An antenna stands off the front of a facade robot on a thin mast, and this foot holds the mast at the body's lower left corner and closes the round notch left there in the cover. Measured from that corner, inward and up, the body's rail has M3 threads at (6, 35) and (6, 23), the notch has a 24 mm radius about (10, 17), and the mast's axis starts at (16, 15) and leans 6 degrees outward to the side. The mast is a 7 mm tube with a 4 mm bore, through which the antenna's lead and its 3.5 mm plug pass into the body; a 50 N sideways knock may land on the antenna up to 161 mm from the body's front, and 30 feet are needed a year for dry outdoor use.

The leaning socket and the part-round flange make this awkward to mill, so at 30 a year I print it in PA12. The flange is 8 mm thick with a 23.2 mm radius, which leaves 0.8 mm to the cover, and it is cut off flush with the body's side and bottom. Two 3.4 mm holes meet the rail's threads.

A 15 mm boss rises along the mast's axis and ends in a short cone. Its 7.2 mm bore leaves room for glue and stops 8 mm up, where the mast lands on a shoulder. Below that a 4 mm hole carries on for the lead and its plug.

The knock is worst where the boss leaves the flange: 50 N x 153 mm = 7.7 N m. The section there has a modulus of about 314 mm³, so the stress is 24 MPa, roughly half of what printed PA12 bears.

CAD program (CadQuery, mm):

```python
"""Left mast foot. The origin is the middle of the body's top edge, at its front; y points up and z outward, and the body's lower left corner is at (-120, -390)."""

import cadquery as cq

CLEAR = {2.5: 2.9, 3: 3.4, 4: 4.5, 5: 5.5, 6: 6.6}
WIDTH = 240
HEIGHT = 390
SHEET = 2
SIDE = WIDTH / 2
SEAM_GAP = 0.8
RAIL_W = 8
RAIL_X = SIDE - SHEET - RAIL_W / 2
NOTCH_X, NOTCH_Z, NOTCH_R = 110, -373, 24
MAST_X = 104
MAST_Z = -375
MAST_SPLAY = 6
MAST_D = 7
MAST_WALL = 1.5
MAST_START = 8
FOOT_T, FOOT_H, FOOT_D, FOOT_SCREWS_Z = 8, 24, 15, (-355, -367)


def mast_foot(side):
    """Fills the cover's corner notch and holds a mast; the coaxial lead comes out underneath."""
    plate = (
        cq.Workplane("XY")
        .center(side * NOTCH_X, NOTCH_Z)
        .circle(NOTCH_R - SEAM_GAP)
        .extrude(FOOT_T)
        .intersect(cq.Workplane("XY").rect(WIDTH, 2 * HEIGHT).extrude(FOOT_T))
    )
    screws = (
        cq.Workplane("XY")
        .pushPoints([(side * RAIL_X, z) for z in FOOT_SCREWS_Z])
        .circle(CLEAR[3] / 2)
        .extrude(FOOT_T)
    )

    # half sections in a plane whose y axis is the mast's
    axis = cq.Workplane("XZ", origin=(side * MAST_X, MAST_Z, 0)).transformed(
        rotate=(0, 0, -side * MAST_SPLAY)
    )
    socket = (
        axis.polyline([
            (0, 1.5),
            (FOOT_D / 2, 1.5),
            (FOOT_D / 2, FOOT_H),
            (MAST_D / 2 + 1.5, FOOT_H + 4),
            (0, FOOT_H + 4),
        ])
        .close()
        .revolve(360, (0, 0, 0), (0, 1, 0))
    )
    mast_bore = (
        axis.polyline([
            (0, -MAST_START / 2),
            (MAST_D / 2 - MAST_WALL, -MAST_START / 2),
            (MAST_D / 2 - MAST_WALL, MAST_START),
            (MAST_D / 2 + 0.1, MAST_START),
            (MAST_D / 2 + 0.1, MAST_START + FOOT_H),
            (0, MAST_START + FOOT_H),
        ])
        .close()
        .revolve(360, (0, 0, 0), (0, 1, 0))
    )
    return plate.union(socket).cut(mast_bore).cut(screws)


result = mast_foot(-1)
```
